The first wrist housing of a robot arm is a 59 mm round barrel whose end is cut off at 33° to its square section, and this part closes the cut. Take the cut plane as z = 0, its origin on the barrel's axis, and x down the slope. The opening's rim is 59 mm wide and reaches x = 35.2. At the back the cap meets a second barrel on a plane parallel to the first one's axis and 27 mm behind it. That barrel is 59 mm across too and has a flat end there; its axis crosses the first one's at right angles, 8.5 mm above the origin. M2.5 threads lie in the cut plane at x = −25, y = ±22.5. The drive inside sticks out through the opening: the edge of its 50 mm housing reaches z = 14.5 at x = 20.4, its 44 mm board z = 19.2 at x = 13.8, and its brake's solenoid z = 20.3 at x = 11.1. It must survive knocks and keep out splashes. 1,500 a year.

The brake's solenoid stands highest, and has over 7 mm of room above it. A round crown 46 mm across, shifted 3 mm up the slope, starts 22 mm above the seam and steps up to a shallow dome at 31.8 mm. The wall is 2.2 mm on top, 1.6 mm on the inner side of the screws' wells, and from 1.8 mm to over 3 mm elsewhere. The tapering side clears the drive housing's edge by about 1 mm.

ABS, injection moulded, takes knocks and gives this shape in one shot. It opens square to the seam, so the sides taper and no slides are needed. The rim starts flush with the barrel.

Two screws go into the given threads. Their wells are 5.2 mm wide at the bottom for 4.5 mm heads and end on 2.2 mm of plastic. Small pads under them reach the housing, so tightening doesn't bend the cap into its seal. A lip around the edge, mostly 0.8 to 1.5 mm thick, hides 1 mm of room for a sponge cord. The screws stand inside the cord, and splashes that collect in their wells would run in through the 2.9 mm holes, so their heads are bedded in neutral-cure silicone, which doesn't attack ABS. It has to be renewed whenever the cap has been off.

The model, in CadQuery:

```python
"""Slant cap."""

import math
import cadquery as cq

CLEARANCE = {2: 2.4, 2.5: 2.9, 3: 3.4, 4: 4.5, 5: 5.5, 6: 6.6}
COVER_WALL = 2.2
DRAFT = 1  # on beams, barrels and caps
SMALL_BARREL = 59
SEAL_LIP = 0.9
SEAL_ROOM = 1
SLANT_ANGLE, SLANT_Z, SLANT_END = 33, 52.5, -27  # the first wrist's cap lies across its corner
SLANT_RIM, SLANT_LEDGE, SLANT_BACK = 4, 1.5, 68
CROWN_D, CROWN_SHIFT, CROWN_BACK, CROWN_HEIGHT, CROWN_DOME = 46, -3, 7, 22, 9.8
CROWN_STEPS = (0.6, 0), (2, 3.6), (3.6, 4), (6.4, 8.2)  # in from its rim, and up
SLANT_SCREW, SLANT_SCREW_AT, SLANT_WELL, SLANT_PAD = 2.5, (-25, 22.5), 5.2, 4.9


def tan(degrees):
    return math.tan(math.radians(degrees))


SLANT = cq.Location((0, 0, SLANT_Z), (0, 1, 0), SLANT_ANGLE)
SLANT_SPOTS = [(SLANT_SCREW_AT[0], side * SLANT_SCREW_AT[1]) for side in (1, -1)]


def slant_space(lift=0.0):
    """What the slanted cap takes off the first wrist's corner, seen from the side."""
    def rim(x): return SLANT_Z + lift / math.cos(math.radians(SLANT_ANGLE)) - x * tan(SLANT_ANGLE)
    x = SLANT_END + lift
    return (
        cq.Workplane("XZ")
        .polyline([(x, rim(x)), (45, rim(45)), (45, 115), (x, 115)])
        .close()
        .extrude(45, both=True)
    )


def over_slant(lift):
    return cq.Workplane(obj=slant_space(lift).val().moved(SLANT.inverse))


def egg(height, centre, front, back, half):
    return (
        cq.Workplane("XY", origin=(0, 0, height))
        .moveTo(centre, -half)
        .ellipseArc(front, half, -90, 90)
        .ellipseArc(back, half, 90, 270)
        .wire()
        .val()
    )


def slant_cap_body(wall=0.0):
    """A rim flush with the barrel, a tapering side, and a round crown in two steps. The seam lies on z = 0."""
    r, crown, top = SMALL_BARREL / 2, CROWN_D / 2 - wall, CROWN_HEIGHT - wall
    front, lean = r / math.cos(math.radians(SLANT_ANGLE)), SLANT_RIM * tan(SLANT_ANGLE)
    shoulder = egg(SLANT_RIM, 0, front - lean - 0.6 - wall, SLANT_BACK - 4 - wall, r - SLANT_LEDGE - wall)
    if wall:
        rim = [egg(-1, 0, front + 0.6 - 1.5 * wall, SLANT_BACK - wall, r - wall), shoulder]
    else:
        rim = [egg(0, 0, front, SLANT_BACK, r), egg(SLANT_RIM, 0, front - lean, SLANT_BACK - 1, r - 0.2)]
    side = [shoulder, egg(top, CROWN_SHIFT, crown + 0.1, crown + CROWN_BACK, crown)]
    dome = (
        cq.Workplane("XZ", origin=(CROWN_SHIFT, 0, top))
        .polyline([(0, -1), (crown - 0.5, -1), *((crown - inset, z) for inset, z in CROWN_STEPS), (0, CROWN_DOME)])
        .close()
        .revolve(360, (0, 0, 0), (0, 1, 0))
    )
    return (
        cq.Workplane(obj=cq.Solid.makeLoft(rim))
        .union(cq.Workplane(obj=cq.Solid.makeLoft(side)))
        .union(dome)
    )


def slant_end(play=0.2):
    """The room on the cap's side of where it meets the side barrel."""
    room = cq.Workplane("YZ", origin=(SLANT_END + play, 0, SLANT_Z)).rect(200, 200).extrude(150)
    return cq.Workplane(obj=room.val().moved(SLANT.inverse))


def slant_wells(grow=0.0):
    radius = SLANT_WELL / 2 + 0.7 * grow
    well = cq.Solid.makeCone(
        radius, radius + CROWN_HEIGHT * tan(DRAFT), CROWN_HEIGHT, cq.Vector(0, 0, COVER_WALL - grow)
    )
    return cq.Workplane("XY").pushPoints(SLANT_SPOTS).eachpoint(lambda at: well.moved(at))


pads = cq.Workplane("XY").pushPoints(SLANT_SPOTS).circle(SLANT_PAD / 2).extrude(SEAL_ROOM)
screws = (
    cq.Workplane("XY")
    .pushPoints(SLANT_SPOTS)
    .circle(CLEARANCE[SLANT_SCREW] / 2)
    .extrude(COVER_WALL + 0.5, both=True)
)

cap = (
    slant_cap_body()
    .cut(slant_cap_body(COVER_WALL).cut(slant_wells(COVER_WALL)))
    .cut(slant_wells())
    .cut(slant_cap_body(SEAL_LIP).cut(over_slant(SEAL_ROOM)))
    .union(pads)
    .cut(screws)  # inside the cord; the heads are bedded in silicone
    .intersect(slant_end())
)

result = cap
```
